- A turning spindle carries a coil spring that presses on a sliding tool tip below. This part is the spring's upper support.
- It turns with the spindle, which is 2.97 mm in diameter up to 0.5 mm below the bearing and 3 mm from there on, and is assembled from below.
- Datum: the lower face of the ball bearing above. Its inner ring reaches 4.3 mm across; the part must not touch the outer ring.
- The bearing sits 0.8 mm up in a 7 mm bore of a fixed block.
- The spring's end coil lies 2.1 mm below the datum. Spring: 7.7 mm outside, 0.5 mm wire, 1.9 to 4.2 N.
- When the tip is taken off, the spring has to stay hanging.
- Neighbouring spindles stand 9 mm away.
- Eight per product: 8,000 a year.

At 8,000 a year and a few newtons, a small acetal moulding does the job, and acetal can give a little for two push fits.

The 2.89 mm bore grips the spindle by 0.08 mm, and by 0.11 mm over the last 0.2 mm before its lead-in, where the spindle is 3 mm thick. A lead-in at its upper end starts it over the spindle's foot. A conical hub, 4.2 mm across at the top, touches only the bearing's inner ring. It is 1.3 mm high: 0.8 mm to get into the block's bore, and 0.5 mm of air between the turning flange and the fixed block.

The flange is 0.8 mm thick and as wide as the spring, 7.7 mm, which leaves 1.3 mm to the next one. Below it a 6.9 mm spigot opens the 6.7 mm end coil by 0.2 mm, so the spring stays on when the tip is gone. The mould parts at the flange.

The part in CadQuery (millimetres):

```python
"""Spring seat. Its hub is pushed up against the bearing's inner ring. Its spigot grips the spring's end coil, which so stays when the tip is taken off.
Z = 0 is the flange's lower face, on which the end coil bears; the datum, the bearing's lower face, is at z = 2.1."""

import cadquery as cq

SPINDLE_D = 3
SPINDLE_SLIDE_D = SPINDLE_D - 0.03
SEAT_FLANGE, SEAT_SPIGOT, SEAT_GRIP, SEAT_HUB = 0.8, 0.9, 0.08, (4.2, 1.3)
COIL_GRIP = 0.2  # the spigot opens the spring's end coil by this much
ADAPTER_SPRING = dict(wire=0.5, outer=7.7)
LEAD_IN = 0.3


def turned(*profile):
    """A solid of revolution about Z from diameters and heights."""
    return (
        cq.Workplane("XZ")
        .polyline([(d / 2, z) for d, z in profile])
        .close()
        .revolve(360, (0, 0, 0), (0, 1, 0))
    )


bore, spigot = SPINDLE_SLIDE_D - SEAT_GRIP, ADAPTER_SPRING["outer"] - 2 * ADAPTER_SPRING["wire"] + COIL_GRIP
hub, top = SEAT_HUB[0], SEAT_FLANGE + SEAT_HUB[1]

result = turned(
    (bore, -SEAT_SPIGOT),
    (spigot - 2 * LEAD_IN, -SEAT_SPIGOT),
    (spigot, LEAD_IN - SEAT_SPIGOT),
    (spigot, 0),
    (ADAPTER_SPRING["outer"], 0),
    (ADAPTER_SPRING["outer"], SEAT_FLANGE),
    (hub + 1, SEAT_FLANGE),
    (hub, top),
    (bore + 2 * LEAD_IN, top),
    (bore, top - LEAD_IN),
)
```
